In each main joint of a palletizing arm, a drive board with two magnetic read heads sits on a heat plate, and four posts carry that plate. The board stands on the plate's floor on four 0.5 mm washers, and its heads reach 7 mm below the board. The heads must stand 0.5 mm from their code rings, within 0.05 mm. Bearings, housings and posts add up to more error than that, so the height has to be set at assembly.

Design the piece that sets it, between each post's end and the plate. A post's end measures 12 × 30 mm, with an M5 screw through its centre. The fitter can gauge the depth first; expect a spread of about ±0.2 mm round a nominal 0.5 mm.

The board's heat flows through these posts, so the joint must conduct. There are three such joints with four posts each: 3,600 places a year.

A jack screw could set the height too, but it would touch only at a point and choke the heat. A flat shim keeps full contact over the post's end.

So it has the post's own outline, 12 × 30 mm, with a 5.5 mm hole for the M5 screw that clamps it. Nothing else is needed to hold it.

The nominal thickness is 0.5 mm. The set runs from 0.3 to 0.7 mm with the same outline; in steps of 0.05 mm the nearest shim is never more than 0.025 mm out, which leaves half the tolerance for gauging. That holds for true thickness only: sheet this thin may be 0.03 mm off its nominal, and 0.025 + 0.03 = 0.055 mm is already too much. So each sheet is measured with a micrometer before it is cut, and its shims are marked with the result. Neighbours in the set may lie no more than 0.05 mm apart, and the four shims of a joint come from one sheet.

The heads' reach below the plate's floor varies too; a washer under the board may alone be 0.05 mm off. The fitter therefore also measures the heads' height under the board and takes off the washers' thickness. The shim is that reach plus the 0.5 mm gap, less the depth from the plate's floor to the code rings, gauged with the plate on bare posts: nominally 6.5 + 0.5 − 6.5 = 0.5 mm. One shim moves both heads alike, so it can't make up for a difference between the two code rings. The output's ring stops on a ball bearing, whose width may be 0.12 mm under its nominal; shared between the heads, that is still 0.06 mm each, which is too much. So before the plate goes on, the deeper ring is drawn up until the two lie level, or differ only as their heads do, and its set screws are tightened there. All these measurements, and half of any difference that stays, share the 0.025 mm that is left.

The material is 5052-H32 sheet. It conducts far better than steel or plastic shim stock and doesn't creep under the screw. The laser cuts every thickness from one drawing, with no punch to match to each sheet.

The model, in FreeCAD:

```python
"""Arm post shim. Before the board goes on, the depth from the heat plate's floor to the code rings is gauged through the slot for the read heads.
Shims of 0.3 to 0.7 are then chosen that bring the reading gap to 0.5 within 0.05."""

import FreeCAD as App
import Part
from FreeCAD import Vector

post = (61.5, 12, 30, 5)  # its posts: radius, thickness, width, thread
SHIM_T = 0.5
THREADS = {5: (0.8, 5.5, 8.5, 10, 4)}


def plate(width, height, t, d):
    """A flat piece on z = 0, centred, with its hole."""
    piece = Part.makeBox(width, height, t, Vector(-width / 2, -height / 2, 0))
    hole = Part.makeCylinder(d / 2, t + 2, Vector(0, 0, -1))
    return piece.cut(hole)


result = plate(*post[1:3], SHIM_T, THREADS[post[3]][1])
Part.show(result)
```
